We need the driven gear for second speed in a crawler's sliding-gear box. Take the inner face of the shaft's 6205 bearing as zero. The shaft has an involute spline, 24 teeth of module 1.25. The next gear on it begins at 53 mm, and your part has to hold it at that distance, touching only the bearing's inner ring. The mate has 27 teeth of module 3, no profile shift, and runs on a parallel shaft 81 mm away. In gear it covers 1 to 17 mm; it slides in from the side away from the bearing, by hand, with the machine at rest. Its leading tooth ends are pointed, 2.6 mm deep. A 102 mm gear on that shaft passes between 18 and 70 mm. Torque is 110 N m, or 175 N m when the clutch slips. Speed reaches 3,490 r/min in oil. One per machine, 200 machines a year.

Equal gears suit the 81 mm centres: 2 × 81 / 3 − 27 leaves 27 teeth here too. They run from 1 to 17 mm, the mate's full width.

The mate enters from the far side, so I point the teeth on that end. A roof 2.6 mm deep with a 0.4 mm land lets them find the gaps. The mate's own points lie at the bearing end, so about 16 − 2 × 2.6 = 10.8 mm of full width carries. At 110 N m the tooth force is 2.7 kN, and 2,700 / (10.8 × 3 × 0.35) gives some 240 MPa in the root. At 175 N m it is some 380 MPa. Case-hardened 16MnCr5 bears both.

A hub reaches on to 53 mm and does the spacing, which saves a loose sleeve. At 44 mm across it clears the passing gear by 81 − 51 − 22 = 8 mm. On the other side a 36 mm boss, 1 mm high, meets the bearing's inner ring and keeps the teeth off the outer one.

The blank is turned in 16MnCr5, its spline broached and its teeth hobbed and pointed. Case hardening then guards the tooth ends against knocks.

The part in build123d (millimetres):

```python
"""Second wheel. z runs along the shaft, away from the bearing, whose inner face (the brief's zero) is at z = -67."""

import math
from build123d import *

SECOND_IN = (3, 27, 0)
FIRST_IN = (3, 18, 0)
SECOND_OUT, COUNTER_PINION, FIRST_OUT, REVERSE = (3, 27, 0), (3, 22, 0), (3, 36, 0), (3, 25, 0)
CENTRE, CLUTCH_PINION, MIDDLE = (3, 53, 0), (3, 20, 0.5), (3, 52, -0.5)
FINAL_PINION, FINAL = (4, 12, 0.4), (4, 41, -0.4)
INPUT_SPLINE = (1, 33, -0.1)
SMALL_SPLINE = (1.25, 24, 0)
PINION_SPLINE = (1.25, 29, 0)
AXLE_SPLINE = (1.25, 38, -0.15)
BACKLASH = 0.15
SPLINE_PLAY = 0.1
PRESS = 0.02
FACE = 16
GROOVE_W = 8.4
GROOVE_D = 40
COLLAR_D = 46
POINT_DEPTH, POINT_LAND = 2.6, 0.4  # the roof on the ends of teeth that slide into mesh
DOGS = 3
DOG_ANGLE = 30


def polar(r, angle, centre=(0, 0)):
    return centre[0] + r * math.cos(math.radians(angle)), centre[1] + r * math.sin(math.radians(angle))


def heading(a, b):
    return math.degrees(math.atan2(b[1] - a[1], b[0] - a[0]))


def apart(a, b):
    """Centre distance of two gears."""
    return a[0] * (a[1] + b[1]) / 2


def between(upper, a, lower, b):
    """The shaft that lies a from the upper and b from the lower one, on the rear side."""
    d = math.dist(upper, lower)
    return polar(a, heading(upper, lower) + math.degrees(math.acos((a * a + d * d - b * b) / (2 * a * d))), upper)


def meshed(centre, gear, phase, other, mate):
    """The angle of a tooth of mate, in mesh with a gear that has a tooth at phase."""
    way = heading(centre, other)
    return (way + 180 + 180 / mate[1] + (way - phase) * gear[1] / mate[1]) % (360 / mate[1])


AXLE, STEERING, INPUT = (0, 0), (20, 204), (136, 354)
COUNTER = between(INPUT, apart(FIRST_IN, FIRST_OUT), STEERING, apart(COUNTER_PINION, CENTRE))
IDLE = between(INPUT, apart(FIRST_IN, REVERSE), COUNTER, apart(REVERSE, COUNTER_PINION))
PINION = between(STEERING, apart(CLUTCH_PINION, MIDDLE), AXLE, apart(FINAL_PINION, FINAL))
CLUTCH_PHASE = meshed(PINION, MIDDLE, 0, STEERING, CLUTCH_PINION)
CENTRE_PHASE = CLUTCH_PHASE + 360 / DOGS - DOG_ANGLE - 0.2  # the dogs stand on their driving flanks
COUNTER_PHASE = meshed(STEERING, CENTRE, CENTRE_PHASE, COUNTER, COUNTER_PINION)
INPUT_PHASE = meshed(COUNTER, SECOND_OUT, COUNTER_PHASE, INPUT, SECOND_IN)
IDLE_PHASE = meshed(COUNTER, COUNTER_PINION, COUNTER_PHASE, IDLE, REVERSE)
FIRST_IN_PHASE = meshed(IDLE, REVERSE, IDLE_PHASE, INPUT, FIRST_IN)
FIRST_OUT_PHASE = meshed(INPUT, FIRST_IN, FIRST_IN_PHASE, COUNTER, FIRST_OUT)
NARROW_FACE = 84
WEB_SEAT_X = 53


def outline(points):
    """A polygon; a third number rounds that corner."""
    corners = []
    for before, here, after in zip(points[-1:] + points[:-1], points, points[1:] + points[:1]):
        p, r = Vector(*here[:2]), here[2] if len(here) > 2 else 0
        u, v = (Vector(*before[:2]) - p).normalized(), (Vector(*after[:2]) - p).normalized()
        half = math.radians(u.get_angle(v)) / 2
        corners.append((p + u * (r / math.tan(half)), p + (u + v).normalized() * (r / math.sin(half) - r), p + v * (r / math.tan(half))) if r else (p,))
    edges = []
    for corner, following in zip(corners, corners[1:] + corners[:1]):
        edges += [Edge.make_three_point_arc(*corner)] if len(corner) > 1 else []
        edges += [Edge.make_line(corner[-1], following[0])] if (corner[-1] - following[0]).length > 1e-6 else []
    face = Face(Wire(edges))
    return face if face.normal_at().Z > 0 else -face


def turns(circles):
    """A band laid anticlockwise round circles (u, v, r; negative where it is hollow): each with its first angle and its sweep."""
    ways = [heading(a, b) - math.degrees(math.acos((a[2] - b[2]) / math.dist(a[:2], b[:2]))) for a, b in zip(circles, circles[1:] + circles[:1])]
    return [(c, a, (b - a) % 360 if c[2] > 0 else -((a - b) % 360)) for c, a, b in zip(circles, ways[-1:] + ways[:-1], ways)]


def wrap(circles, more=0):
    """The face inside such a band, grown by more."""
    arcs = [[polar(c[2] + more, start + sweep * f, c) for f in (0, 0.5, 1)] for c, start, sweep in turns(circles)]
    return Face(Wire([e for a, b in zip(arcs, arcs[1:] + arcs[:1]) for e in (Edge.make_three_point_arc(*a), Edge.make_line(a[2], b[0]))]))


def tapered(circles, levels, plane=Plane.XY, edge=0):
    """A body lofted through one outline at several (height, growth); edge rounds its ends."""
    body = Solid.make_loft([(plane.offset(h) * wrap(circles, more)).outer_wire() for h, more in levels], ruled=True)
    ends = [e for f in body.faces().filter_by(plane) for e in f.edges()]
    return body.fillet(edge, ends) if edge else body


def steps(z, *rows, inside=False, edge=0.5):
    """Corners (r, z) of a stepped round from z on: rows of (diameter, end). Lead-in chamfers, but none on circlip grooves."""
    points, sign = [], -1 if inside else 1
    lengths = [row[1] - start for row, start in zip(rows, [z, *(row[1] for row in rows)])]
    for k, (d, end) in enumerate(rows):
        r = d / 2
        lead = [lengths[k] > 1.9 and (not 0 <= j < len(rows) or sign * (d - rows[j][0]) > 2.5 * edge and lengths[j] > 2.8) for j in (k - 1, k + 1)]
        points += [(r - sign * edge, z), (r, z + edge)] if lead[0] and edge else [(r, z)]
        points += [(r, end - edge), (r - sign * edge, end)] if lead[1] and edge else [(r, end)]
        z = end
    return points


def section(outer, inner=None):
    """The half section of a round piece about z."""
    return Plane.XZ * outline(outer + (inner or [(0, outer[0][1]), (0, outer[-1][1])])[::-1])


def bore(z, *rows, edge=0.5):
    return steps(z, *rows, inside=True, edge=edge)


def tip_d(gear):
    return gear[0] * (gear[1] + 2 + 2 * gear[2])


def root_d(gear):
    return gear[0] * (gear[1] - 2.5 + 2 * gear[2])


def flank(gear, backlash, count, low=0):
    """Radius and half angle of an involute tooth (20 degrees), from low or the root to the tip."""
    m, z, shift = gear
    alpha = math.radians(20)
    base, tip = m * z / 2 * math.cos(alpha), tip_d(gear) / 2
    half = (math.pi / 2 + 2 * shift * math.tan(alpha) - backlash / m) / z + math.tan(alpha) - alpha
    low = max(base, low or root_d(gear) / 2)
    radii = [low + (tip - low) * (k / (count - 1)) ** 1.5 for k in range(count)]
    return [(r, math.degrees(half - math.tan(math.acos(base / r)) + math.acos(base / r))) for r in radii]


def root_fillet(gear, backlash):
    """The same for the curve that the hob's rounded tip leaves at the root."""
    m, z, shift = gear
    pitch_r, tip_r, rows = m * z / 2, 0.2 * m, []
    depth, land = (1.25 - shift) * m - tip_r, math.pi * m / 4 + backlash / 2 - 1.25 * m * math.tan(math.radians(20)) - tip_r * math.tan(math.radians(35))
    for angle in map(math.radians, (0, 25, 45, 60, 70)):
        u, v = depth * math.tan(angle) + tip_r * math.sin(angle), pitch_r - depth - tip_r * math.cos(angle)
        rows.append((math.hypot(u, v), 180 / z - math.degrees(math.atan2(u, v) - (depth * math.tan(angle) - land) / pitch_r)))
    return rows


def tooth_gaps(gear, backlash=BACKLASH):
    """What a hob takes away, as one ring; a tooth stands on +x."""
    rows, pitch, edges = root_fillet(gear, backlash), 360 / gear[1], []
    rows += flank(gear, backlash, 5, rows[-1][0])[1:]
    rows.append((rows[-1][0] + 0.5, rows[-1][1]))
    for k in range(gear[1]):
        one, two = ([Vector(*polar(r, k * pitch + (a if way else pitch - a))) for r, a in rows] for way in (1, 0))
        edges += [edge for side in (one, two) for edge in (Edge.make_spline(side[:5]), Edge.make_spline(side[4:9]), Edge.make_line(*side[8:]))]
        edges += [Edge.make_line(one[0], two[0]), Edge.make_line(two[-1], one[-1].rotate(Axis.Z, pitch))]
    return Face(Wire.make_circle(rows[-1][0] + 1), [Wire(edges)])


def spline_points(spline, phase=0):
    """The broached outline of an involute spline hub."""
    rows = flank(spline, -SPLINE_PLAY, 4)
    side = [(spline_bore(spline) / 2 - 0.05, rows[-3][1] + 0.05), rows[-2], (rows[-1][0] + 0.15, rows[-1][1] - 0.1)]
    return [polar(r, phase + 360 * k / spline[1] + a) for k in range(spline[1]) for r, a in [(r, -a) for r, a in side] + side[::-1]]


def spline_bore(spline):
    return round(2 * flank(spline, 0, 4)[-3][0] + 0.1, 1)


def cut_teeth(gear, z0, z1, backlash=BACKLASH):
    extrude(Pos(0, 0, z0) * tooth_gaps(gear, backlash), z1 - z0, dir=(0, 0, 1), mode=Mode.SUBTRACT, clean=False)


def point_path(gear):
    """Where the tip of a 90 degree cutter runs in the first gap: in along one tooth, and out along the next."""
    side, inner, outer = POINT_DEPTH + POINT_LAND / 2, gear[0] * gear[1] / 2 - 0.7, tip_d(gear) / 2 + 3
    return [(outer, side), (inner, side), *about((0, 0), [(inner, -side), (outer, -side)], 360 / gear[1])]


def point_teeth(gear, ends, ways):
    """Points the teeth on the ends that look these ways along z."""
    corners = [(*p, 0.1) for p in point_path(gear)[::-1]]
    for way in ways:
        gap = tapered(corners, [(ends[way > 0] + way * (0.1 - POINT_DEPTH), 0), (ends[way > 0] + way * 0.1, POINT_DEPTH)])
        add([gap.rotate(Axis.Z, 360 * k / gear[1]) for k in range(gear[1])], mode=Mode.SUBTRACT, clean=False)


def cut_spline(spline, z0, z1, phase=0):
    extrude(Pos(0, 0, z0) * outline(spline_points(spline, phase)), z1 - z0, mode=Mode.SUBTRACT, clean=False)


def about(centre, points, turn=0):
    """A pattern moved to a centre and turned."""
    return [polar(math.hypot(*p), heading((0, 0), p) + turn, centre) for p in points]


HUB_X = NARROW_FACE - 17  # the bearings' inner faces
GEAR_X = HUB_X - 1
GEARS = {
    "second_slider": (SECOND_IN, (-48, -32), (-48, (tip_d(SECOND_IN), -32), (56, -31), (48 + 4 * PRESS, -14), (GROOVE_D, -14 + GROOVE_W), (COLLAR_D, -1.6)), INPUT_SPLINE, 0),
    "first_slider": (FIRST_IN, (32, 48), (17.6, (COLLAR_D, 30 - GROOVE_W), (GROOVE_D, 30), (COLLAR_D, 32), (tip_d(FIRST_IN), 48)), INPUT_SPLINE, INPUT_PHASE - FIRST_IN_PHASE),
    "second_wheel": (SECOND_OUT, (-GEAR_X, FACE - GEAR_X), (-HUB_X, (36, -GEAR_X), (tip_d(SECOND_OUT), FACE - GEAR_X), (44, -14)), SMALL_SPLINE, 0),
    "counter_pinion": (COUNTER_PINION, (-14, 30), (-14, (tip_d(COUNTER_PINION), 30)), SMALL_SPLINE, 0),
    "first_wheel": (FIRST_OUT, (GEAR_X - FACE, GEAR_X), (30, (44, GEAR_X - FACE), (tip_d(FIRST_OUT), GEAR_X), (36, HUB_X)), SMALL_SPLINE, COUNTER_PHASE - FIRST_OUT_PHASE),
    "middle_gear": (MIDDLE, (17, 42), (17, (tip_d(MIDDLE), 42), (47, WEB_SEAT_X)), PINION_SPLINE, 0),
    "final_gear": (FINAL, (74, 108), (70.6, (60, 72.4), (76, 74), (tip_d(FINAL), 108), (60, 109.8)), AXLE_SPLINE, 0),
}
POINTED = {"second_slider": (-1,), "second_wheel": (1,), "third_ring": (1,), "counter_pinion": (-1,), "first_slider": (1, -1), "first_wheel": (-1,), "reverse_gear": (1,)}
name = "second_wheel"

teeth, ends, blank, spline, phase = GEARS[name]
with BuildPart() as gear:
    revolve(section(steps(*blank), bore(blank[0], (spline_bore(spline), blank[-1][1]))), Axis.Z)
    cut_teeth(teeth, *ends)
    point_teeth(teeth, ends, POINTED.get(name, ()))
    cut_spline(spline, blank[0], blank[-1][1], phase)

result = gear.part
```
